A child is held in a walking exoskeleton by a stiff fabric corset round waist and lower trunk. This part lies between corset and child.

- The corset is 175 mm high. Inside it is 230 mm wide and 134 mm deep, with corners of 57 mm radius, and it opens at the front with a 16 mm gap.
- Three screws hold it at the back, on the middle line, 62 and 2 mm below mid-height and 58 mm above it. Their washers are 15 mm across, and with the heads they stand 3.8 mm into the corset.
- The child mustn't feel them, even when leaning back.
- The corset is opened and closed for every session, and wiped afterwards.
- 40 a year.

The screw heads decide the thickness. They stand 3.8 mm proud, so 8 mm of foam puts them 4.2 mm below the surface, with room for the foam to give. Three pockets in the side that meets the corset, 17 mm across and 4.6 mm deep, let the foam lie flat round the 15 mm washers instead of bulging over them, and leave 3.4 mm of foam over each head. Holes right through would leave the heads uncovered: the child's spine lies on the same middle line, and when the child leans back it could press into a hole and meet steel 4.2 mm down.

The closed pockets leave no way in for a key. So the corset is screwed on first, and the liner is glued in once the screws are tight; whoever has to undo them later peels the liner off the back first.

The liner covers the corset's full height of 175 mm and stops at the same 16 mm gap in front, so no bare edge touches the child and the corset still opens.

It is one strip, cut flat from sheet, with its pockets milled to depth, and then shaped over a form to the corset's corners. The 57 mm radius outside becomes 49 mm inside, a gentle bend for 8 mm foam. One piece has no seams to press on the skin.

The foam must be closed-cell, such as cross-linked polyethylene of about 45 kg/m³. It wipes clean without soaking, and keeps the shape it is given warm over the form. It takes roughly 50 kPa to squeeze it by a quarter, which is 2 mm; a child who leans back with 200 N on a patch of 100 x 100 mm presses with 20 kPa. At that the foam gives about 0.8 mm, which is the room that a pocket leaves over its head, so the head makes no hard spot.

The part in CadQuery (millimetres):

```python
"""Corset liner. y runs up from mid-height, and z rearward from the outside of the front.
x starts at one edge of the front gap, so the middle line lies at x = -8."""

import cadquery as cq

CORSET_HALF, CORSET_D, CORSET_R, CORSET_T, CORSET_H, CORSET_Y, CORSET_GAP = 118, 140, 60, 3, 175, 62, 8
LINER_T = 8
SCREW_POCKET = 4.6  # depth from the corset's side: 3.8 for washer and head, 0.8 for the foam to give
CORSET_SCREWS = (0, 60, 120)

width = 2 * (CORSET_HALF - CORSET_T)
depth = CORSET_D - 2 * CORSET_T
outside = CORSET_R - CORSET_T


def layer(inset):
    """A rounded block, inset from the outside of the liner."""
    return (
        cq.Workplane("XY", origin=(-CORSET_GAP, 0, depth / 2))
        .box(width - 2 * inset, CORSET_H, depth - 2 * inset)
        .edges("|Y")
        .fillet(outside - inset)
    )


gap = cq.Workplane("XY", origin=(-CORSET_GAP, 0, 0)).box(
    2 * CORSET_GAP, CORSET_H, LINER_T, centered=(True, True, False)
)

# closed toward the child
pockets = (
    cq.Workplane("XY", origin=(-CORSET_GAP, 0, depth))
    .pushPoints([(0, y - CORSET_Y) for y in CORSET_SCREWS])
    .circle(17 / 2)
    .extrude(-SCREW_POCKET)
)

result = layer(0).cut(layer(LINER_T)).cut(gap).cut(pockets)
```
